The yoke is the top plate of a lift carriage; a drive hangs under it. Origin: column axis, lower face; y to the rear.

- Drive: pilot 116.96 mm across, 2 mm high; four M5 screws from below on 64.5 mm radius, at 7.5° and every 90°. Its 86 mm hub turns through the yoke.
- Side cheeks, below: M5 at x ±76.5, y ±20; a 4 mm dowel at (76.5, 0).
- Ball nut, below at (0, -97.5): flange 48 × 40 mm, tapped M5 on 19 mm radius at 45°; its 16 mm screw passes through. Peak force 810 N.
- Cable plate: upright on the 315° corner, 72.1 mm from the axis; two M3 screws 36 mm apart.

At the top of its travel the yoke stops 4 mm under a plate, against two 16 mm bumpers that meet its upper face at (±76, 0). Room: x from -87 (a limit sensor) to 90, y up to 71 (the screws of a lead guard), inside a shell of 124.5 mm radius. 250 a year.

The lift pushes at the ball nut, 97.5 mm from the axis, so the yoke is a bent plate with a hole in its middle. I mill it from 6061-T6, 12 mm thick. The weakest section is beside the opening, near y = -28: about 78 mm of width, 9.5 mm thick over the pilot's recess. There 810 N × 70 mm gives about 50 MPa, even without the stiffness of the drive bolted below.

The opening is 90 mm and clears the hub by 2 mm. The recess is 117 mm across and 2.5 mm deep, so the drive seats on its face and not on its pilot.

An ear 56 mm wide reaches forward over the nut; its end stays inside the shell. All M5 heads on top are sunk 5.5 mm, because they are 5 mm high and only 4 mm is free at the top of the travel. The cut corner at 315° gives the cable plate a flat seat, with blind M3 threads in the edge.

The part in CadQuery (millimetres):

```python
"""Yoke."""

import math
import cadquery as cq

PITCH = {1.6: 0.35, 2: 0.4, 3: 0.5, 4: 0.7, 5: 0.8, 6: 1}
TAP_DRILL = {1.6: 1.25, 2: 1.6, 3: 2.5, 4: 3.3, 5: 4.2, 6: 5}
CLEARANCE = {1.6: 1.8, 2: 2.4, 3: 3.4, 4: 4.5, 5: 5.5, 6: 6.6}
COUNTERBORE = {3: 6, 4: 8, 5: 9, 6: 11}
LEAD_IN = 0.5


def polar(radius, angle):
    return (radius * math.cos(math.radians(angle)), radius * math.sin(math.radians(angle)))


def ring_of(radius, count, start=0):
    return [polar(radius, start + 360 * k / count) for k in range(count)]


def grid(xs, ys):
    return [(x, y) for x in xs for y in ys]


def both(value):
    return (-value, value)


def flank(angle, distance, z=0):
    """An upright face that looks outward at that angle: x runs across it and y upward."""
    return cq.Plane(origin=(*polar(distance, angle), z), xDir=(*polar(1, angle + 90), 0), normal=(*polar(1, angle), 0))


COLUMN_FLAT = 117
SHELL_T = 1.5
FRAME_X = COLUMN_FLAT - SHELL_T
UPRIGHT_T = 12
RAIL_GROOVE = 2
BLOCK_H = 24
SCREW_AT = (0, -97.5)
NUT_BOLT_R = 19
CHEEK_W = 54
CHEEK_T = 10
CHEEK_SCREW_Y = 20
YOKE_T, YOKE_OPENING, YOKE_EAR_W, YOKE_EAR = 12, 90, 56, 22
CARRIAGE_X, CARRIAGE_Y, CARRIAGE_DIAGONAL = 84, 70, 102  # the corners are cut where x + y reaches the last
CHEEK_X = FRAME_X - UPRIGHT_T + RAIL_GROOVE - BLOCK_H
MODULE_PILOT = 117
TIE_R = 64.5
MODULE_TWIST = 15
REGISTER = 2
JUNCTION_ANGLE = 315
REACH_MODULE_ANGLE = JUNCTION_ANGLE + MODULE_TWIST / 2
JUNCTION_SCREW_X = 18
CHEEK_SCREW_AT = grid(both(CHEEK_X - CHEEK_T / 2), both(CHEEK_SCREW_Y))
CHEEK_DOWEL_AT = [(CHEEK_X - CHEEK_T / 2, 0)]  # the right guide is the master; the left cheek floats on its screws, and is tightened on its rail
JUNCTION_R = CARRIAGE_DIAGONAL / math.sqrt(2)
TIE_START = 45


def carriage_outline():
    """The corners of the yoke as (x, y, corner radius)."""
    x, y, side = CARRIAGE_X, CARRIAGE_Y, CHEEK_W / 2
    right = [(CARRIAGE_DIAGONAL - y, y, 8), (CARRIAGE_DIAGONAL - side, side, 9), (x, side, 3), (x, -side, 3), (CARRIAGE_DIAGONAL - side, -side, 9)]
    right += [(YOKE_EAR_W / 2, YOKE_EAR_W / 2 - CARRIAGE_DIAGONAL, 10), (YOKE_EAR_W / 2, SCREW_AT[1] - YOKE_EAR, 10)]
    return right + [(-x, *rest) for x, *rest in reversed(right)]


NUT_SCREW_AT = ring_of(NUT_BOLT_R, 4, 45)
YOKE_NUT_SCREW_AT = [(x, SCREW_AT[1] + y) for x, y in NUT_SCREW_AT]
YOKE_TIE_AT = ring_of(TIE_R, 4, REACH_MODULE_ANGLE + TIE_START)
YOKE_PLATE_AT = grid(both(JUNCTION_SCREW_X), (YOKE_T / 2,))

corners = carriage_outline()
part = cq.Workplane("XY").polyline([c[:2] for c in corners]).close().extrude(YOKE_T)
for x, y, radius in corners:
    part = part.edges("|Z").edges(cq.selectors.NearestToPointSelector((x, y, YOKE_T / 2))).fillet(radius)

# opening, counterbored screws, way of the lead screw and tie threads
part = (
    part.faces(">Z")
    .workplane(origin=(0, 0, 0))
    .pushPoints([(0, 0)])
    .hole(YOKE_OPENING)
    .pushPoints(CHEEK_SCREW_AT + YOKE_NUT_SCREW_AT)
    .cboreHole(CLEARANCE[5], COUNTERBORE[5], 5.5)
    .pushPoints([SCREW_AT])
    .hole(20)
    .pushPoints(YOKE_TIE_AT)
    .hole(5)
)

# seat of the module, with a lead-in
seat_r, seat_depth = MODULE_PILOT / 2, REGISTER + 0.5
seat = (
    cq.Workplane("XZ")
    .polyline([(0, 0), (seat_r + LEAD_IN, 0), (seat_r, LEAD_IN), (seat_r, seat_depth), (0, seat_depth)])
    .close()
    .revolve(360, (0, 0), (0, 1))
)
dowels = cq.Workplane("XY").pushPoints(CHEEK_DOWEL_AT).circle(4 / 2).extrude(6)
part = part.cut(seat).cut(dowels)

# blind threads for the junction plate
part = (
    part.copyWorkplane(cq.Workplane(flank(JUNCTION_ANGLE, JUNCTION_R)))
    .pushPoints(YOKE_PLATE_AT)
    .hole(TAP_DRILL[3], 6 + 2 * PITCH[3])
    .pushPoints(YOKE_PLATE_AT)
    .hole(3, 6)
)

result = part
```
